On top of a drone's mast sits a satellite receiver with a compass in it. Design the piece between the two; we make 300 a year.

The mast is a carbon tube of 4 mm outside diameter, upright, and its end is the datum. The receiver is a round puck, 65 mm across and 48 g, centred over the mast. It is stuck down with a foam pad, which may lie anywhere up to 10 mm above the datum. The flat of its underside is 30 mm across. Its cable leaves downward 18 mm from the centre, through a strain relief 4.5 mm thick and 10 mm long. Leave that free.

The joint to the mast is permanent. Allow for 10 g in any direction, constant vibration, sun and rain. Nothing magnetic, please.

The compass rules out steel, and a round part with a blind bore suits the lathe, so it is turned in 6061. It is then anodised black, bore and all, because bare aluminium corrodes against carbon in the rain.

The disc is 28 mm across. That stays on the puck's flat, gives the foam about 616 mm² to stick to, and leaves nearly 2 mm to the cable's strain relief. It is 1.5 mm thick.

Underneath, a 6 mm stem takes the mast in a 4.1 mm bore, 9 mm deep, which leaves 0.05 mm all round for glue. That is some 110 mm² of bond for a puck that pulls with less than 5 N at 10 g. The bore's mouth is chamfered, so the tube doesn't scrape the glue off.

The stem widens in a 3 mm cone into the disc, where a sideways jolt bends it most. Above the bore 3 mm of solid metal remains, which puts the pad 3 mm above the mast's end.

CAD program (build123d, mm):

```python
"""Mast platform, upright. z = 0 is the stem's mouth, 9 mm below the mast's end."""

from build123d import *

GLUE = 0.1  # on diameter, round the bonded mast
MAST_D = 4
MAST_GRIP = 9
PLATFORM_D, PLATFORM_T, PLATFORM_STEM, PLATFORM_H = 28, 1.5, 6, 12


def outline(points, radius=0):
    """A polygon as a sketch, with rounded corners."""
    with BuildSketch() as sketch:
        Polygon(*(points if sum(points[k - 1][0] * p[1] - p[0] * points[k - 1][1] for k, p in enumerate(points)) > 0 else points[::-1]), align=None)
        if radius:
            fillet(sketch.vertices(), radius)
    return sketch.sketch


def turned(profile):
    """A profile of (radius, z) as a sketch to revolve about z."""
    return Plane.XZ * outline(profile)


def platform_profile():
    bore, stem, under = (MAST_D + GLUE) / 2, PLATFORM_STEM / 2, PLATFORM_H - PLATFORM_T
    return [(bore + 0.3, 0), (stem - 0.3, 0), (stem, 0.3), (stem, under - 3), (stem + 3, under), (PLATFORM_D / 2, under), (PLATFORM_D / 2, PLATFORM_H), (0, PLATFORM_H), (0, MAST_GRIP), (bore, MAST_GRIP), (bore, 0.3)]


with BuildPart() as platform:
    revolve(turned(platform_profile()), Axis.Z)

result = platform.part
```
